Job: an eccentric that pushes an MDF strip forward when its shaft is given half a turn. 18,000 a year, six per fixture.

Datum is the shaft's axis, 7.5 mm behind the front of an aluminium beam. The shaft is 8.4 mm thick, in an 8.5 mm bore. The lobe sits in a window 19 mm high that reaches 11.1 mm behind the axis, 9.05 mm to its left and 11.95 mm to its right. The window should stop the lobe at both ends of the half turn.

A spring pushes the shaft up, so the lobe rubs on the window's roof with up to 90 N. The shaft has an M4 cross thread 8.5 mm below that roof, for a 16 mm set screw that drives the lobe.

At rest the lobe must be behind the beam's front. Turned out, it must reach 2.9 mm beyond it with all play taken up, and the strip mustn't push it back. Dusty, dry.

A round lobe of 9 mm radius, set 1.8 mm off the axis, reaches 7.2 mm forward at rest and 10.8 mm when turned. That is 0.3 mm behind the beam's front and 3.3 mm beyond it. Play takes 0.05 mm at the shaft and 0.19 mm in the lobe's drafted bore, which leaves 3.06 mm.

The strip can't turn it back while friction is above 0.14, since 0.14 × (9 + 4.2) = 1.85 mm exceeds the throw. At both ends of the half turn the side stands 0.05 mm from the window's left wall, which blocks further turning.

Acetal rubs well on aluminium without grease, and moulding gives the eccentric at no extra cost. The lobe is 10 mm high on an 11.5 mm hub 17 mm tall, so only the hub rubs on the roof. A 4.1 mm hole crosses the middle for the set screw. Two 2.3 mm cored holes thin the thick side, and all upright walls have draft.

The model, in CadQuery:

```python
"""Cam lobe."""

import cadquery as cq

SIDES = (-1, 1)
DRAFT = 1
LOBE_D, LOBE_H, LOBE_THROW, LOBE_DRAFT = 18, 10, 1.8, 0.6  # it locks itself from a friction of 0.14
HUB_D, HUB_H, LOBE_BORE = 11.5, 17, 8.85  # the bore at the wide end of its draft
CORE_D, CORE_X, CORE_Y = 2.3, 4.7, 5.7  # cored for even walls
DRIVE_HOLE = 4.1

lobe = (
    cq.Workplane("XY")
    .workplane(offset=-LOBE_H / 2)
    .center(0, LOBE_THROW)
    .circle(LOBE_D / 2)
    .extrude(LOBE_H, taper=LOBE_DRAFT)
)
cores = (
    cq.Workplane("XY")
    .workplane(offset=LOBE_H / 2)
    .pushPoints([(s * CORE_X, CORE_Y) for s in SIDES])
    .circle(CORE_D / 2)
    .extrude(-LOBE_H, taper=LOBE_DRAFT)
)
lobe = lobe.cut(cores)
for s in SIDES:
    hub = (
        cq.Workplane("XY")
        .workplane(offset=s * LOBE_H / 2)
        .circle(HUB_D / 2)
        .extrude(s * (HUB_H - LOBE_H) / 2, taper=DRAFT)
    )
    lobe = lobe.union(hub)
bore = (
    cq.Workplane("XY")
    .workplane(offset=-HUB_H / 2)
    .circle(LOBE_BORE / 2)
    .extrude(HUB_H, taper=LOBE_DRAFT)
)
drive_hole = cq.Workplane("XZ").circle(DRIVE_HOLE / 2).extrude(LOBE_D, both=True)

result = lobe.cut(bore).cut(drive_hole)
```
